Loops of thin leads run from a printer's carriage to its moving print head. When the carriage reverses, they can swing outward and snag on people or ladders. A small guide at the hood's corner should stop them.

The datum is the hood's upright front corner:
- Leads leave the hood's side through a 19 mm opening, 47 mm behind the front face and 25 mm below the hood's top edge.
- The front face is flat 1.5 mm sheet. Two M3 clinch nuts are pressed in from behind, 20.5 mm in from the corner, 13.5 and 33.5 mm below the hood's top edge. Near the corner, an ink tank row fills it up to 44 mm below the hood's top edge.
- The print head works beyond the corner, so reach out no more than 25 mm.
- Load: a 10 N tug at the free end.
- No edge or corner may cut a lead.
- 300 a year.

All this needs is a flat lip that carries the hood's front face on past the corner, level with the lead opening. I laser cut it from 1.5 mm 5052, tumble it until every cut edge is rounded by about 0.3 mm, and then powder coat it. The model draws these edges square; left so, they could cut a lead, because powder coat runs thin on a sharp edge. There is nothing to bend.

It is 49 mm long and 36 mm high. About 20 mm stands out beyond the corner, within the 25 mm allowed, and the rest lies on the hood. Two 3.4 mm holes, one above the other and 20 mm apart, take M3 screws and stop it from turning.

A 10 N tug at the end bends it most at the screws, with 10 × 41 = 410 N mm. Less the two holes, the section there is 29.2 × 1.5² / 6 = 11 mm³, so the stress is 37 MPa.

The lower outer corner is cut off at a slant, and all corners are rounded to 4 mm, so a loop that rises past it slides off instead of catching.

The model, in CadQuery:

```python
"""Tube guide. x points out past the hood's corner, which is at x = 24.5; y = 0 is the hood's front face; z = 0 is the guide's lower edge, 41.5 below the hood's top edge."""

import cadquery as cq

CLEAR = {3: 3.4, 4: 4.5, 5: 5.5, 6: 6.6, 8: 9}
COVER_T = 1.5
TUBE_GUIDE, TUBE_GUIDE_SCREWS = (-4, 45, 222, 258), [(4, 230), (4, 250)]

x0, x1, z0, z1 = TUBE_GUIDE
guide = (
    cq.Workplane("XZ", origin=(0, COVER_T, 0))
    .polyline([(x0, 0), (x1 - 10, 0), (x1, 8), (x1, z1 - z0), (x0, z1 - z0)])
    .close()
    .extrude(COVER_T)
    .edges("|Y")
    .fillet(4)
    .pushPoints([(x, z - z0) for x, z in TUBE_GUIDE_SCREWS])
    .circle(CLEAR[3] / 2)
    .cutThruAll()
)

result = guide
```
